- Clamps the outer rings of two 12 × 32 × 10 mm angular-contact bearings, which hold a ball screw in a simulator leg.
- Datum: lower face of the lower bearing. Its outer ring may be pressed from 26 mm diameter outward; nothing else on the bearing may be touched.
- Housing: cast aluminium, with an opening 36 mm across below the bearings, 6.8 mm deep and open from below. Its wall may be machined to suit. The bearings' 32 mm seat starts 0.2 mm below the datum.
- The 16 mm screw passes through and turns at up to 3,600 rpm.
- A rubber stop, 42 × 24 mm, is glued on underneath once the clamp is tight. Its upper face lies 7 mm below the datum.
- The stop can push up with 9 kN.
- It must not shake loose at 200 Hz.
- 8,000 a year.

The space is a short round opening, so the clamp is a threaded ring, turned from free-cutting steel. A fine M36 × 1 thread, 5.5 mm long, suits the shallow depth and takes thread lock.

A nose 31.4 mm across rises 1.5 mm above the thread and presses the bearing. The middle of its face is sunk 1 mm out to 26 mm, so that it touches the outer ring only. If the nose took the whole 9 kN shock, its 243 mm² would see 37 MPa.

The 19 mm bore leaves 1.5 mm round the turning screw. The ring is 7 mm high, which puts its lower face where the rubber stop belongs. Two 4 mm holes in that face take a pin spanner, and the stop then mostly covers them.

The part in build123d (millimetres):

```python
"""Gland. Its lower face lies on z = 0, and the brief's datum at z = 7."""

from build123d import *

PIN_D = 4
PIN_DEPTH = 4
THRUST = (12, 32, 10)  # 7201
WEB_BORE = 26
GLAND_M = 36
GLAND_H = 7
GLAND_THREAD_L = 5.5
GLAND_BORE = 19
GLAND_PIN_R = 13.5
LOW = (Align.CENTER, Align.CENTER, Align.MIN)
CUT = Mode.SUBTRACT


def outline(points, plane=Plane.XY):
    """A closed outline; a third number rounds that corner."""
    with BuildSketch() as sketch:
        with BuildLine():
            Polyline([p[:2] for p in points], close=True)
        make_face()
        for x, y, r in (p for p in points if len(p) == 3):
            fillet(sketch.vertices().sort_by_distance((x, y, 0))[0], r)
    face = sketch.face()
    return plane * (face if face.normal_at().Z > 0 else -face)


def half_section(*runs):
    """Half of a turned piece's section, from runs of (radius, z)."""
    return outline([p for run in runs for p in run], Plane.XZ)


GLAND_OUTSIDE = [(GLAND_M / 2 - 0.7, 0), (GLAND_M / 2, 0.7), (GLAND_M / 2, GLAND_THREAD_L - 0.7), (GLAND_M / 2 - 0.7, GLAND_THREAD_L), (THRUST[1] / 2 - 0.3, GLAND_THREAD_L), (THRUST[1] / 2 - 0.3, GLAND_H)]
GLAND_INSIDE = [(WEB_BORE / 2, GLAND_H), (WEB_BORE / 2, GLAND_H - 1), (GLAND_BORE / 2, GLAND_H - 1), (GLAND_BORE / 2, 0)]

with BuildPart() as gland:
    revolve(half_section(GLAND_OUTSIDE, GLAND_INSIDE), Axis.Z)
    with PolarLocations(GLAND_PIN_R, 2):
        Cylinder(PIN_D / 2, PIN_DEPTH, align=LOW, mode=CUT)  # for a pin spanner

result = gland.part
```
